- Job: the column that carries the base joint's torque from a reducer at the bottom of a robot arm up to its turntable.
- Datum: the reducer's mounting face, z = 0, up positive.
- Below: the reducer's flexible cup has a 40 mm boss and eight M6 screws on a 30 mm circle. The boss stands 2 mm above the cup's thin floor, which nothing may touch.
- In the middle of that face, a 10 × 19 × 5 mm bearing with a 2 mm spring washer above it must be housed. It carries the end of the input shaft.
- Above: the turntable has a 50 mm socket from z = 105.5 to 111, with six M6 screws and three 5 mm dowels on a 34 mm circle.
- A lip seal for a 50 mm shaft runs on the column from z = 10 to 18. Grease must stay below it.
- Torque: 127 N m peak, reversing, at up to 75 rpm.
- Needed: 1,500 a year.

The seal needs a hard, smooth track and the torque needs good threads, so I turn the column from 42CrMo4, harden the track and grind the outside. The 49.99 mm diameter runs the full 112.5 mm; one grinding pass serves both the seal and the turntable's socket.

A 40 mm recess, 1.5 mm deep, centres the reducer's boss. Behind it a 19 mm seat, 7 mm deep, takes the bearing and its washer. Above that and a 1.5 mm relief, 16.5 mm of solid metal shuts the grease in. From there up a 20 mm bore takes out weight where the torque doesn't need it: the remaining tube sees only about 5 MPa at 127 N m.

Eight M6 threads face down and six face up. The upper screws carry 127 / 0.017 / 6 = 1.2 kN each by friction, so three 5 mm dowels back them up.

The model, in build123d:

```python
"""J1 spacer. Heights count from the underside of the robot's foot: the reducer's mounting face, the brief's z = 0, lies at z = 74 here."""

import math
from types import SimpleNamespace as Sizes
from typing import NamedTuple
from build123d import *

def polar(radius, angle, centre=(0, 0)):
    return centre[0] + radius * math.cos(math.radians(angle)), centre[1] + radius * math.sin(math.radians(angle))


def bolt_circle(pcd, count, start=0, centre=(0, 0)):
    return [polar(pcd / 2, start + 360 * k / count, centre) for k in range(count)]


def rounded(corners, radius=0):
    """Nodes (centre, radius; negative where hollow) of a counter-clockwise polygon with filleted corners."""
    nodes = []
    for before, corner, after in zip([corners[-1], *corners], corners, [*corners[1:], corners[0]]):
        r, here = corner[2] if len(corner) > 2 else radius, Vector(corner[:2])
        back, on = (Vector(before[:2]) - here).normalized(), (Vector(after[:2]) - here).normalized()
        centre = here + (back + on) * (r / abs(on.cross(back).Z))
        if not nodes or math.dist(nodes[-1][:2], (centre.X, centre.Y)) > 1e-6:
            nodes.append((centre.X, centre.Y, math.copysign(r, on.cross(back).Z)))
    return nodes


def oblong(a0, a1, b0, b1, radius=0):
    return rounded([(a0, b0), (a1, b0), (a1, b1), (a0, b1)], radius)


class Holes(NamedTuple):
    """Round features in a face that looks along way. Kinds: drill, sink (countersunk), tap (blind), nut (tapped through),
    ream (blind), socket (reamed to its floor), recess (flat floor), plunge (a scallop), bore, seat (bored, with lead-in), spigot (milled round the outside),
    groove (for a snap ring), lead-in and flare (a chamfer or a radius of that depth, on a bore that is cut from its other end or before)."""
    name: str
    kind: str
    way: str
    level: float
    spots: list
    d: float
    depth: float
    at: Location = None


class Pocket(NamedTuple):
    """A milled face or window: all within the nodes goes, from level up by height."""
    name: str
    way: str
    level: float
    nodes: list
    height: float
    at: Location = None


FLANGE = 65
LEAD_IN = 0.4  # chamfer of seats, spigots and shaft ends
SPIGOT_ROOM = 6
SLIP, TIGHT, SNUG = 0.03, 0.01, 0.005  # play of a sliding fit; interference of a bearing ring (k5, N6), and of a miniature one
DRIVE_FIT = 0.03  # interference of a pressed hub that carries torque (u6 in an H7 bore)
PILOT = 0.01  # play of a pilot that centres a bare reducer or a tool
END_FLOAT = 0.3  # beside a floating bearing
FLAT = 0.5  # depth of a set screw's flat
PITCH = {2.5: 0.45, 3: 0.5, 4: 0.7, 5: 0.8, 6: 1, 8: 1.25, 10: 1.5, 16: 2, 20: 2.5}
CLEAR = {2.5: 2.9, 3: 3.4, 4: 4.5, 5: 5.5, 6: 6.6, 8: 9, 10: 11}
SUNK_HEAD = 2.24  # ISO 10642, times the thread
BEARING = {"684": (4, 9, 4), "686": (6, 13, 5), "6800": (10, 19, 5), "6805": (25, 37, 7), "6807": (35, 47, 7), "6808": (40, 52, 7),
           "6810": (50, 65, 7), "6901": (12, 24, 6), "6902": (15, 28, 7)}
LARGE_DOWEL = (5, 10)
SNAP_RING = {12: Sizes(series="SW", groove=11.5, thick=1, wide=1.3), 15: Sizes(series="SW", groove=14.4, thick=1.2, wide=1.75), 24: Sizes(series="SB", groove=25, thick=1, wide=1.75),
             28: Sizes(series="SB", groove=29, thick=1.2, wide=1.75), 37: Sizes(series="SB", groove=38.2, thick=1.5, wide=2.3)}
RING_PLAY, GROOVE_PLAY = 0.02, 0.1
HAT = {25: Sizes(od=110, pcd=102, start=15, ring=22, spline=85, spline_pcd=77, count=16, screw=4, flex=62, width=35, cord=1.5, rings=(88, 65), bore=14, hub=(30, 12), grub=5),
       20: Sizes(od=90, pcd=84, start=0, ring=19, spline=70, spline_pcd=62, count=16, screw=3, flex=50, width=28.5, cord=1.5, rings=(73, 53), bore=12, hub=(28, 8), grub=4),
       17: Sizes(od=80, pcd=74, start=15, ring=11, spline=60, spline_pcd=54, count=8, screw=3, flex=43, width=19.5, cord=1, rings=(64, 46), bore=25, hub=(34, 2), grub=3)}
CUP = Sizes(boss=40, boss_high=4, pcd=30, spline_from=21, head_room=4.2)  # J1's set, else as HAT[25]
UNIT = Sizes(width=19, hub=36, pcd=47, output=bolt_circle(24, 8, 22.5), od={"J5": 60, "J6": 55}, proud=2.6, pilot=2.2, dowels=bolt_circle(24, 2, 135), cam=(10, 16), cord=1)  # size 14
INPUT = {25: Sizes(bearing="6902", bearing_at=37.5, seal=(14, 24, 5), seal_at=47, neck=(33, 5.5), end=67, motor_at=42.5, belt_at=48.75),
         20: Sizes(bearing="6901", bearing_at=30.6, seal=(10, 19, 4), seal_at=38.5, neck=(25, 3.5), end=55.25, motor_at=36, belt_at=40)}
WAVE_WASHER = (15, 18.6, 2)
TAIL_SEAT = BEARING["6800"][2] + WAVE_WASHER[2]
BRASS_PAD = (3, 2)  # passes the core of an M4 thread
PULLEY = {"48": Sizes(teeth=48, bore=14, face=10.5, flange=1.5, hub=(38, -7.5), dish=(35, 5.5), grub=(5, 10, 10), grub_at=-5.2, grams=52),
          "30": Sizes(teeth=30, bore=14, face=10.5, flange=1.5, hub=(25, 8), dish=None, grub=(5, 6, 5), grub_at=14.2, grams=21),
          "35": Sizes(teeth=35, bore=10, face=9.5, flange=1, hub=(37, -5), dish=(27, 3.5), grub=(4, 10, 10), grub_at=-3, grams=28),
          "25": Sizes(teeth=25, bore=8, face=9.5, flange=0.8, hub=(20, 6), dish=None, grub=(4, 6, 6), grub_at=12.3, grams=14),
          "39": Sizes(teeth=39, bore=25, face=7, flange=1, hub=(33, 5.5), dish=None, grub=(3, 4, 4), grub_at=9.5, grams=17),
          "30 narrow": Sizes(teeth=30, bore=6, face=7, flange=1, hub=(16, 5.5), dish=None, grub=(3, 5, 4), grub_at=9.5, grams=15),
          "20": Sizes(teeth=20, bore=6, face=7, flange=1, hub=(15, 5.5), dish=None, grub=(3, 5, 4), grub_at=9.5, grams=7),
          "26": Sizes(teeth=26, bore=5, face=7, flange=1, hub=None, dish=None, grams=9),
          "20 plain": Sizes(teeth=20, bore=5, face=7, flange=1, hub=None, dish=None, grams=5)}
MITRE = Sizes(module=0.8, teeth=20, face=3.5, back=16, hub=12, grub_at=12.5)
WRIST_SHAFT, WRIST_NOSE, COLLAR, TAIL_SHOULDER = 6, 5, 8, 8 + END_FLOAT
MITRE_SHIM = (WRIST_SHAFT, COLLAR, 0.5)  # between each mitre gear and its bearing's inner ring; its thickness is chosen at assembly for a backlash of 0.05 to 0.12
GEAR_BEARING = MITRE.back + MITRE_SHIM[2]


def ring_groove_span(seat, face, side):
    """Both walls of a snap ring's groove, rising; the ring lies on that side of a bearing's face."""
    far = face + side * (SNAP_RING[seat].thick + RING_PLAY)
    return sorted((far, far - side * (SNAP_RING[seat].thick + GROOVE_PLAY)))


def seal_top(size):
    return INPUT[size].seal_at + INPUT[size].seal[2]


J1_SEAT = 74
TOWER_SEAL = (50, 68, 8)
SLEW = Sizes(bore=96, split=122, pilot=130, centring=0.2, high=17, bolts=bolt_circle(143, 8, 22.5), stop=polar(71.5, 45), dowels=bolt_circle(143, 2, 135), head_room=5.5)
TURNTABLE = Sizes(d=125, low=187.5, top=196.5, pilot=8, socket=5.5, boss=20, bolts=bolt_circle(34, 6), dowels=bolt_circle(34, 3, 30), shoulder_dowel=[(-40, 0)],
                  ring_screws=[polar(54.5, angle) for angle in (70, 110, 250, 290)], head_room=4.5)
SPACER_TOP = TURNTABLE.low - TURNTABLE.pilot + TURNTABLE.socket
J4_SEAT = -46
J4_BEARING = Sizes(span=(28, 35), boss=(46, 24))  # the rear one is fixed between two snap rings, in a boss of the bulkhead; the front one floats
J4_SHAFT = Sizes(bore=19, body=27, back=J4_SEAT - 52.5, front=16.5, spacer=4)
FORE_GAP = 31
CAP_SEAT = {"J5": 34, "J6": 37}
WRIST = Sizes(band_r=31, band=11, ring_r=30, far=-30.5, near=FORE_GAP - UNIT.width, neck=32, neck_half=21, floor=9.2, nose=18, bevel=3, screws=[(0, 16), (-5.5, -16), (5.5, -16)])
WRIST_D, FLANGE_THICK, J6_SEAT = 60, 5, 5 - FLANGE
CAP = Sizes(d=53, flats=42, thick=2, belt_way=25)
TOOL_BORE = 12
BRACKET = Sizes(nodes=oblong(72, 185, 2, 116, 4), thick=8, off=20)
SPACER_CUTS = [Holes("flexspline bolts", "tap", "-Z", J1_SEAT, bolt_circle(CUP.pcd, 8), 6, 10), Holes("turntable bolts", "tap", "+Z", SPACER_TOP, TURNTABLE.bolts, 6, 13),
               Holes("turntable dowels", "ream", "+Z", SPACER_TOP, TURNTABLE.dowels, LARGE_DOWEL[0], 5.5)]


def point(axis, level, a, b):
    return Vector({"X": (level, a, b), "Y": (a, level, b), "Z": (a, b, level)}[axis[-1]])


def heading(way):
    return point(way, -1 if way[0] == "-" else 1, 0, 0)


def outline(nodes, axis="Z", level=0, grow=0):
    """A sketch of arcs round the nodes, joined by their tangents."""
    if len(nodes) == 1:
        a, b, r = nodes[0]
        return Face(Wire.make_circle(r + grow, Plane(point(axis, level, a, b), z_dir=heading(axis))))
    normals = [math.degrees(math.atan2(q[1] - p[1], q[0] - p[0]) - math.acos((p[2] - q[2]) / math.dist(p[:2], q[:2]))) for p, q in zip(nodes, [*nodes[1:], nodes[0]])]
    arcs = []
    for (a, b, r), start, end in zip(nodes, [normals[-1], *normals], normals):
        sweep = (end - start) % 360 if r >= 0 else -((start - end) % 360)
        arcs.append([point(axis, level, *polar(r + grow, start + sweep * t, (a, b))) for t in (0, 0.5, 1)])
    edges = []
    for arc, following in zip(arcs, [*arcs[1:], arcs[0]]):
        if (arc[0] - arc[2]).length > 1e-6:
            edges.append(Edge.make_three_point_arc(*arc))
        edges.append(Edge.make_line(arc[2], following[0]))
    return Face(Wire(edges))


def prism(nodes, axis, start, end, grow=0):
    return Solid.extrude(outline(nodes, axis, start, grow), point(axis, end - start, 0, 0))


def half_section(profile):
    """A sketch of (radius, z) corners, each with an optional fillet, to revolve about z."""
    area = sum(p[0] * q[1] - q[0] * p[1] for p, q in zip(profile, [*profile[1:], profile[0]]))
    corners = profile if area > 0 else profile[::-1]
    return outline(rounded(corners) if any(len(p) > 2 for p in corners) else [(*p, 0) for p in corners], "Y")


def turned(profile):
    return Solid.revolve(half_section(profile), 360, Axis.Z)


def cut(*tools):
    add(list(tools), mode=Mode.SUBTRACT)


def drill_point(d):
    return d / 2 / math.tan(math.radians(70))


def pilot_hole(holes):
    """Diameter and depth of the drilling under a blind thread or reamed hole."""
    return (holes.d - PITCH[holes.d], holes.depth + 2.5 * PITCH[holes.d]) if holes.kind == "tap" else (round(holes.d - 0.2, 1), holes.depth + 1)


def hole_profile(holes):
    r, deep = holes.d / 2, -holes.depth
    if holes.kind in ("tap", "ream"):
        d, depth = pilot_hole(holes)
        return [(0, 0), (r, 0), (r, deep), (d / 2, deep), (d / 2, -depth), (0, -depth - drill_point(d))]
    if holes.kind == "spigot":
        return [(r - LEAD_IN, 0), (r + SPIGOT_ROOM, 0), (r + SPIGOT_ROOM, deep), (r, deep), (r, -LEAD_IN)]
    if holes.kind == "lead-in":
        return [(0, 0), (r - deep, 0), (r, deep), (0, deep)]
    if holes.kind == "flare":
        return [(0, 1), (r - deep + 1, 1), (r - deep + 1, 0), (r, 0, holes.depth), (r, deep - 1), (0, deep - 1)]
    if holes.kind == "sink":
        head, r = holes.d * SUNK_HEAD / 2, CLEAR[holes.d] / 2
        return [(0, 0), (head, 0), (r, r - head), (r, deep), (0, deep)]
    mouth = [(r + LEAD_IN, 0), (r, -LEAD_IN)] if holes.kind == "seat" else [(r, 0)]
    return [(0, 0), *mouth, (r, deep), (0, deep)]


def machine(cuts):
    """Takes each milled face and pattern of holes from the piece being built."""
    for item in cuts:
        if isinstance(item, Pocket):
            tools = [Solid.extrude(outline(item.nodes, item.way, item.level), heading(item.way) * item.height)]
        else:
            tool = turned(hole_profile(item))
            tools = [Plane(point(item.way, item.level, *spot), z_dir=heading(item.way)).location * tool for spot in item.spots]
        cut(*(tool if item.at is None else item.at * tool for tool in tools))


class Round(NamedTuple):
    """Outside and bore as (diameter, z) corners, rising in z. Flats, and grooves for snap rings, as (nominal diameter, start, end)."""
    outside: list
    bore: list = []
    flats: list = []
    grooves: list = []


def steps(start, *lengths, lead=LEAD_IN):
    """Corners of (diameter, z at its end) steps, with a chamfer at both ends; lead is negative in a bore."""
    corners = [corner for (d, end), begin in zip(lengths, [start, *(z for _, z in lengths)]) for corner in ((d, begin), (d, end))]
    (d0, z0), (d1, z1) = corners[0], corners[-1]
    return [(d0 - 2 * lead, z0), (d0, z0 + abs(lead)), *corners[1:-1], (d1, z1 - abs(lead)), (d1 - 2 * lead, z1)] if lead else corners


def bored(start, *lengths):
    return steps(start, *lengths, lead=-LEAD_IN)


def bevelled(corners, k, size):
    """The same, with a chamfer at corner k, where the diameter steps down."""
    d, z = corners[k]
    return [*corners[:k], (d, z - size), (d - 2 * size, z), *corners[k + 1:]]


def input_shaft(size):
    hat, shaft = HAT[size], INPUT[size]
    (tail, _, tail_wide), (seat, _, wide), nose = BEARING["6800"], BEARING[shaft.bearing], shaft.seal[0]
    shoulder = [(12.5, 1)] if hat.bore > 12.5 else []
    return Round(steps(-tail_wide, (tail + TIGHT, 0), *shoulder, (hat.bore - SLIP, hat.width - 1.5), (seat + 3, shaft.bearing_at), (seat + TIGHT, shaft.seal_at), (nose - SLIP, shaft.end)),
                 flats=[(hat.bore, hat.hub[1] + 2, hat.hub[1] + 10), (nose, shaft.end - 8, shaft.end)], grooves=[(seat, *ring_groove_span(seat, shaft.bearing_at + wide, 1))])


def sealing_flange():
    hat, shaft = HAT[25], INPUT[25]
    _, outside, wide = BEARING[shaft.bearing]
    return Round(steps(hat.width - 2, (92, hat.width + 7), (40, seal_top(25) - shaft.neck[1]), (shaft.neck[0], seal_top(25))),
                 bored(hat.width - 2, (hat.spline, hat.width), (outside, shaft.bearing_at + wide), (shaft.seal[1] - 2, shaft.seal_at), (shaft.seal[1], seal_top(25))),
                 grooves=[(outside, *ring_groove_span(outside, shaft.bearing_at, -1))])


def cam_end(collar_end):
    """Tail journal, wave generator seat and collar of a wrist shaft."""
    return (BEARING["684"][0] - TIGHT, TAIL_SHOULDER), (WRIST_NOSE, UNIT.cam[0]), (WRIST_SHAFT + DRIVE_FIT, UNIT.cam[1]), (COLLAR, collar_end)


CAP_TOP, CAP_END, GEAR_TIP = CAP_SEAT["J5"] + CAP.thick, FORE_GAP - 2, 6.5
PULLEY_SEAT = (CAP_TOP + 1, CAP_TOP + 1 + PULLEY["26"].face + PULLEY["26"].flange)
J5_PULLEY_SEAT = [y - WRIST.near for y in PULLEY_SEAT]
CAM_FLAT = (WRIST_SHAFT, *UNIT.cam)
NOSE_END, CUP_BACK, J4_REAR = -J6_SEAT - GEAR_BEARING, -J6_SEAT - WRIST.neck, [J4_SEAT - x for x in J4_BEARING.span]
SLIDING_BORE, SMALL_BORE = BEARING["686"][1], BEARING["686"][1] - SNUG
ROUND = {
    "large input shaft": input_shaft(25),
    "J3 input shaft": input_shaft(20),
    "J4 hollow shaft": Round(steps(J4_SHAFT.back, (25 - SLIP, J4_REAR[1]), (25 + TIGHT, J4_REAR[0]), (J4_SHAFT.body, -BEARING["6805"][2]), (25 + TIGHT, 0), (25 - SLIP, J4_SHAFT.front)),
                             bored(J4_SHAFT.back, (J4_SHAFT.bore, J4_SHAFT.front)), [(25, J4_SHAFT.back + 7.5, J4_SHAFT.back + 13.5), (25, 2.5, 9)]),
    "J4 spacer": Round(steps(0, (28.5, J4_SHAFT.spacer), lead=0), steps(0, (25.2, J4_SHAFT.spacer), lead=0)),
    "J5 shaft": Round(steps(4, *cam_end(CAP_END - WRIST.near), (WRIST_SHAFT + SNUG, CAP_SEAT["J5"] - WRIST.near), (WRIST_SHAFT - SLIP, J5_PULLEY_SEAT[0]), (WRIST_NOSE + DRIVE_FIT, J5_PULLEY_SEAT[1])),
                      flats=[CAM_FLAT, (WRIST_NOSE, *J5_PULLEY_SEAT)]),
    "pinion shaft": Round(steps(4, *cam_end(UNIT.width), (WRIST_SHAFT + SNUG, UNIT.width + 5), (WRIST_SHAFT - PILOT, -J6_SEAT - GEAR_TIP)), flats=[CAM_FLAT, (WRIST_SHAFT, -J6_SEAT - MITRE.back + 1, -J6_SEAT - GEAR_TIP)]),
    "cross shaft": Round(steps(GEAR_TIP, (WRIST_SHAFT - PILOT, CAP_TOP - 5), (WRIST_SHAFT + SNUG, CAP_TOP), (COLLAR, PULLEY_SEAT[0]), (WRIST_NOSE + DRIVE_FIT, PULLEY_SEAT[1])),
                         flats=[(WRIST_SHAFT, GEAR_TIP, MITRE.back - 1), (WRIST_NOSE, *PULLEY_SEAT)]),
    "J5 bearing cap": Round(steps(CAP_END, (UNIT.hub - SLIP, CAP_SEAT["J5"]), (CAP.d, CAP_TOP)), bored(CAP_END, (SLIDING_BORE, CAP_END + 5), (10, CAP_TOP))),
    "J6 bearing cap": Round(steps(GEAR_BEARING, (20, -WRIST.far - 7), (BEARING["6807"][0] - SLIP, END_FLOAT - WRIST.far), (UNIT.hub - SLIP, CAP_SEAT["J6"]), (CAP.d, CAP_SEAT["J6"] + CAP.thick)),
                            bored(GEAR_BEARING, (SMALL_BORE, GEAR_BEARING + 5), (10, CAP_TOP - 5), (SLIDING_BORE, CAP_TOP), (CAP.belt_way, CAP_SEAT["J6"] + CAP.thick))),
    "J6 housing": Round(bevelled(steps(1, (WRIST_D, CUP_BACK), (WRIST.nose - SLIP, NOSE_END)), 2, WRIST.bevel), bored(1, (UNIT.od["J6"], UNIT.width), (SLIDING_BORE, UNIT.width + 5), (10, NOSE_END - 5), (SMALL_BORE, NOSE_END))),
    "tool flange": Round(steps(-FLANGE_THICK, (WRIST_D, 0.6), (UNIT.hub + 6, UNIT.pilot)), bored(-FLANGE_THICK, (TOOL_BORE, 0), (UNIT.hub, UNIT.pilot))),
    "sealing flange": sealing_flange(),
    "J1 spacer": Round(steps(J1_SEAT - 1.5, (TOWER_SEAL[0] - PILOT, SPACER_TOP)),
                       bored(J1_SEAT - 1.5, (CUP.boss, J1_SEAT), (BEARING["6800"][1], J1_SEAT + TAIL_SEAT), (14, J1_SEAT + TAIL_SEAT + 1.5), (0, J1_SEAT + 25), (20, SPACER_TOP))),
    "turntable": Round(steps(TURNTABLE.low - TURNTABLE.pilot, (SLEW.bore - PILOT, TURNTABLE.low), (TURNTABLE.d, TURNTABLE.top), (TURNTABLE.boss - SLIP, TURNTABLE.top + 3)),
                       bored(TURNTABLE.low - TURNTABLE.pilot, (TOWER_SEAL[0], SPACER_TOP), (12, TURNTABLE.top + 3))),
    "bracket spacer": Round(steps(0, (18, BRACKET.off)), steps(0, (CLEAR[6], BRACKET.off), lead=0)),
    "brass pad": Round(steps(0, BRASS_PAD, lead=0))}
form = ROUND["J1 spacer"]
cuts = SPACER_CUTS

bore = form.bore or [(0, form.outside[0][1]), (0, form.outside[-1][1])]
with BuildPart() as piece:
    revolve(half_section([(d / 2, z) for d, z in (*form.outside, *bore[::-1])]), Axis.Z)
    for d, start, end in form.flats:
        cut(prism(oblong(d / 2 - FLAT, d, -d, d), "Z", start, end))
    for d, start, end in form.grooves:
        floor = SNAP_RING[d].groove / 2
        revolve(half_section([(floor, start), (d - floor, start), (d - floor, end), (floor, end)]), Axis.Z, mode=Mode.SUBTRACT)
    machine(cuts)

result = piece.part
```
